- Two of these, back to back, make one main wheel of a small tracked robot. All four wheels use the same piece.
- Datum: the joint between the halves at z = 0.
- Hub: 50 mm long for the pair, with a 34 mm seat on the outer 10 mm at each end and a 30.5 mm waist between. Four M4 screws on a 45 mm circle run inside 6 mm metal sleeves, which take the clamping force.
- Belt: inner face at 67 mm radius, 56 mm wide. Round drive lugs of 3 mm radius stand at 22 to the turn. A guide rib, 5 mm wide and 5 mm high, runs round the middle and must be held both ways.
- Loads: 12 N m peak through the sleeves; up to 230 N of weight, more in a drop.
- Mud, water and stones.
- 1,600 a year.

At 1,600 a year one mould pays, provided it is simple. Splitting the wheel at its middle makes that possible. Each half is set back 3 mm at the joint outside its nave, so a pair forms a 6 mm groove for the 5 mm rib, and neither half needs an undercut.

The half is 25 mm wide, in PA6, which takes knocks well. Everything has at least 0.6 degrees of draft, and the mould parts on the outer face. Walls stay near 2 mm: a 2.2 mm rim that follows the 22 lug grooves, and 11 curved spokes, which can give a little under a blow. Pockets between the screw holes keep the nave from being a thick lump.

The grooves have a 3.5 mm radius, half a millimetre more than the lugs. The sleeves pass through with slight play and push on the nylon with 12 / (4 × 0.0225) = 133 N each. With the draft their holes widen from 6.08 mm at the outer face to 6.6 mm at the joint, so they bear only near the outer faces. On 3 mm of each half that is 133 / (6 × 2 × 3) = 3.7 MPa, about a tenth of what wet PA6 yields at.

CAD program (build123d, mm):

```python
"""Wheel half."""

import math
from build123d import *

PZ = (0, 0, 1)
NZ = (0, 0, -1)
STANDING = (Align.CENTER, Align.CENTER, Align.MIN)
WHEEL_R = 67
WHEEL_GROOVES = 22
GROOVE_R = 3.5
HALF_W = 25
REBATE = 3
RIM_T = 2.2
NAVE_R = 28
SPOKES = 11
SPOKE_T = 2
DRAFT = 0.6
SPOKE_CURVE = ((26, 10), (46, 18), (62.2, 32.5))  # radius and angle
WHEEL_SEAT, WHEEL_PCD, WHEEL_BOLTS = 34, 45, 4
WHEEL_SLEEVE = (4.2, 6)


def polar(radius, angle, centre=(0, 0)):
    return centre[0] + radius * math.cos(math.radians(angle)), centre[1] + radius * math.sin(math.radians(angle))


def level(z):
    return Plane.XY.offset(z)


width = HALF_W
draft = DRAFT

with BuildSketch() as rim:
    Circle(WHEEL_R)
    with PolarLocations(WHEEL_R, WHEEL_GROOVES):
        Circle(GROOVE_R, mode=Mode.SUBTRACT)
with BuildLine() as spoke:
    ThreePointArc(*[polar(*point) for point in SPOKE_CURVE])
with BuildSketch(level(REBATE)) as windows:
    Circle(WHEEL_R - RIM_T)
    with PolarLocations(WHEEL_R, WHEEL_GROOVES):
        Circle(GROOVE_R + RIM_T, mode=Mode.SUBTRACT)
    Circle(NAVE_R, mode=Mode.SUBTRACT)
    with PolarLocations(0, SPOKES):
        SlotArc(spoke.wire(), SPOKE_T, mode=Mode.SUBTRACT)
with BuildLine() as between_bolts:
    CenterArc((0, 0), (NAVE_R + WHEEL_SEAT / 2) / 2, 21, 48)
with BuildSketch() as cores:
    Circle(WHEEL_SEAT / 2 + 0.35)
    with PolarLocations(0, WHEEL_BOLTS):
        SlotArc(between_bolts.wire(), 6, mode=Mode.ADD)
    with PolarLocations(WHEEL_PCD / 2, WHEEL_BOLTS):
        Circle(WHEEL_SLEEVE[1] / 2 + 0.3)
with BuildPart() as wheel:
    extrude(level(width) * rim.sketch, width - REBATE, dir=NZ, taper=draft)
    Cone(NAVE_R - 0.6, NAVE_R - 0.4, REBATE, align=STANDING)
    extrude(windows.sketch, width - REBATE + 1, dir=PZ, taper=draft, mode=Mode.SUBTRACT)
    extrude(cores.sketch, width + 1, dir=PZ, taper=draft, mode=Mode.SUBTRACT)

result = wheel.part
```
